At a robot's elbow joint a bundle of cables, about 13 mm thick, bends over inside a round opening in the upper arm. The opening needs a cover that also gives the bundle room to move.

Take the seat's face on the joint axis as datum. The seat is a recess of 122.8 mm diameter and 3 mm depth in a painted casting, with six M3 threads on a 110 mm circle, one of them straight toward the shoulder. The opening inside it is 98 mm across, and its edge is a rough cast wall 5 mm thick. On the side toward the shoulder two webs of the casting stand in the opening, 60 mm apart, and rise to the seat. The bundle crests 12 mm above the seat and swings with the joint through 175°. On the side toward the shoulder it dives under that edge into the hollow arm, and must not chafe there.

There is dust and coolant mist outside, at up to 40 °C. Quantity: 150 a year. No tool above 8,000 euros.

Two jobs shape this piece: a smooth roof over moving cables, and a guard on the one edge they cross. Both fit in one print. It is sintered from PA12, because an injection mould would break the tool limit for 150 pieces a year. The inside is smoothed where the cables slide.

The dome is 15 mm high inside, 3 mm more than the bundle's crest. Its wall is 3 mm thick, and its inner corner has an 8 mm radius, so the swinging bundle finds no step in the roof. The 122 mm flange is 3 mm thick and fills the recess flush; six 3.4 mm holes take the screws. It closes on flange sealant, which keeps out the dust and mist.

Toward the shoulder a lip spans 64° of the opening. That makes it 50 mm wide, so it passes between the webs with 5 mm to spare on each side. It reaches 6.5 mm below the seat, past the 5 mm wall, and its end is rounded. It stands 1.2 mm inside the opening, so an uneven casting does not foul it. Its two sides stand up to 4.7 mm in from the dome's wall, and a bundle that swings wide could chafe on square edges there. So the lip's edges toward the cables, at its sides as at its end, are rounded to 2 mm, and those toward the casting to 1 mm.

The part in build123d (millimetres):

```python
"""Upper hub cover."""

import math
from collections import namedtuple
from functools import cache
from build123d import *

UPPER_ARM = 400
WALL = 5
PRESS = 0.02
CLEAR = {3: 3.4, 4: 4.5, 5: 5.5, 6: 6.6, 10: 11, 12: 13.5}
PILOT = 3  # depth of the recess that centres a link on a reducer's output
Gear = namedtuple("Gear", "od flange pcd n m body depth out_z bore shaft out_d out_pcd out_n out_m in_d in_pcd in_m in_z cup_od cup_flange motor_z hub_flange pin")
G25 = Gear(115, 9, 102, 12, 4, 90, 27.5, 21, 29, 35, 76, 57, 12, 4, 42, 35.5, 3, 33.5, 94, 5, 45, 3, 240)
CLIPS = {"trunk": 17, "arm": 13, "forearm": 13, "wrist": 9, "lead": 6}
CLIP_TAB = 7
OUT_Y = 74
LID_T = 3
ARM_BACK = 129
ARM_RECESS = 92
TOP_HUB_R = 72
Web = namedtuple("Web", "x thick start full end")  # a pair rises from each hub's boss to the arm's full height, and runs on into it
Hub = namedtuple("Hub", "z toward radius gear cover opening slot_in slot_out beyond lane web clip")
TOP_HUB = Hub(UPPER_ARM, -1, TOP_HUB_R, G25, 122, 98, 44.5, 63, 22, 54, Web(35, 10, -8, 40, 100), 125)
HUB_DOME = 15
HUB_DOME_SLOPE = 6
LIP_SPAN, LIP_DEEP, LIP_GAP = 64, 6.5, 1.2  # the covers' lip
X = Vector(1, 0, 0)
Y = Vector(0, 1, 0)


def sin(degrees):
    return math.sin(math.radians(degrees))


def cos(degrees):
    return math.cos(math.radians(degrees))


def facing(normal, x=0.0, y=0.0, z=0.0):
    """A plane through x, y, z that looks along a main axis. Its own x is the piece's x, or its y on a plane across x."""
    return Plane(origin=(x, y, z), x_dir=Y if abs(normal.X) else X, z_dir=normal)


def circle_of(pcd, n, start=None):
    """Points of a bolt circle; they straddle the x axis unless start is given."""
    start = 180 / n if start is None else start
    return [(pcd / 2 * cos(start + k * 360 / n), pcd / 2 * sin(start + k * 360 / n)) for k in range(n)]


def polar(radius, *angles):
    return [(radius * cos(a), radius * sin(a)) for a in angles]


def clip_reach(bore):
    """From a cable clip's loop to its screw."""
    return bore / 2 + CLIP_TAB


Holes = namedtuple("Holes", "face points d depth thread pointed", defaults=[0, False])


def output_dowel(g, face, depth, press=PRESS):
    """Hole for the dowel that clocks a link on a reducer's output."""
    return Holes(face, polar(g.out_pcd / 2, 180), g.out_m - press, depth)


def oil_ports(g):
    return polar(g.out_pcd / 2, 90, 270)


def output_holes(g, face, depth):
    """For the screws of J1, J2 or J3, and the ways to the reducer's two plugs."""
    return Holes(face, circle_of(g.out_pcd, g.out_n) + oil_ports(g), CLEAR[g.out_m], depth)


def outline(points, radius=0.0, plane=Plane.XY):
    """A closed polygon as a face; radius rounds every corner, or each by the third number of its point."""
    anticlockwise = sum(a[0] * b[1] - a[1] * b[0] for a, b in zip(points, [*points[1:], points[0]])) > 0
    face = Face(Wire.make_polygon([(p[0], p[1], 0) for p in (points if anticlockwise else points[::-1])]))
    for p in points:
        if r := p[2] if len(p) > 2 else radius:
            face = face.fillet_2d(r, [face.vertices().sort_by_distance((p[0], p[1], 0))[0]])
    return plane * (face if face.normal_at().Z > 0 else -face)


def turn(profile, plane=Plane.XZ, mode=Mode.ADD):
    """Revolves (radius, height) points about the plane's y axis."""
    revolve(outline(profile, plane=plane), Axis(plane.origin, plane.y_dir), mode=mode)


def hub_inside(hub):
    return facing(-Y, y=OUT_Y - PILOT, z=hub.z)


def hub_outside(hub):
    return facing(Y, y=ARM_BACK, z=hub.z)


def hub_holes(hub):
    """For the output's screws, the cover's and the cable clip's, and the output's dowel."""
    g, face, through = hub.gear, hub_inside(hub).offset(-PILOT), ARM_RECESS - OUT_Y + 1
    return (
        output_holes(g, face, through),
        Holes(hub_outside(hub).offset(-LID_T), circle_of((hub.cover + hub.opening) / 2, 6), 3, 7, 7),
        Holes(hub_outside(hub), [(clip_reach(CLIPS["arm"]), -hub.toward * hub.clip)], CLEAR[4], WALL + 1),
        output_dowel(g, face, through),
    )


@cache
def make_hub_cover(hub):
    """Its smooth dome is the room in which the cable loop bends; a round lip keeps the cables off the cast edge where they enter the arm."""
    r = hub.opening / 2
    back, front = r - LIP_GAP, r - LIP_GAP - 3.5  # the lip's faces toward the casting and toward the cables

    def sweep(profile, span):
        """Revolves a profile over so many degrees, with its middle toward the other hub."""
        revolve(outline(profile, plane=Plane.XZ.rotated((0, 0, -90 * hub.toward - span / 2))), Axis.Z, span)

    with BuildPart() as lip:
        sweep([(back, -LIP_DEEP), (front, -LIP_DEEP), (front, HUB_DOME - 2), (back, HUB_DOME - 5)], LIP_SPAN)
        for near, far, radius in ((front - 1, back - 1, 2), (back - 0.1, r, 1)):  # the edges that cables meet, then those toward the casting
            fillet([e for e in lip.edges() if (e @ 0.5).Z < HUB_DOME / 2 and near < math.hypot((e @ 0.5).X, (e @ 0.5).Y) < far], radius)
    with BuildPart() as cover:
        turn([(0, HUB_DOME), (r - HUB_DOME_SLOPE, HUB_DOME, 8), (r, 0), (hub.cover / 2, 0), (hub.cover / 2, LID_T), (r + 2, LID_T), (r + 2 - HUB_DOME_SLOPE, HUB_DOME + LID_T, 8 + LID_T), (0, HUB_DOME + LID_T)])
        add(lip.part)
        sweep([(r + 1, 1), (r + 1, 0), (back - 1, 0), (back - 1, HUB_DOME / 2)], LIP_SPAN - 6)  # the lip's root, behind its round sides
        with Locations(*hub_holes(hub)[1].points):
            Hole(CLEAR[3] / 2)
    return cover.part


result = make_hub_cover(TOP_HUB)
```
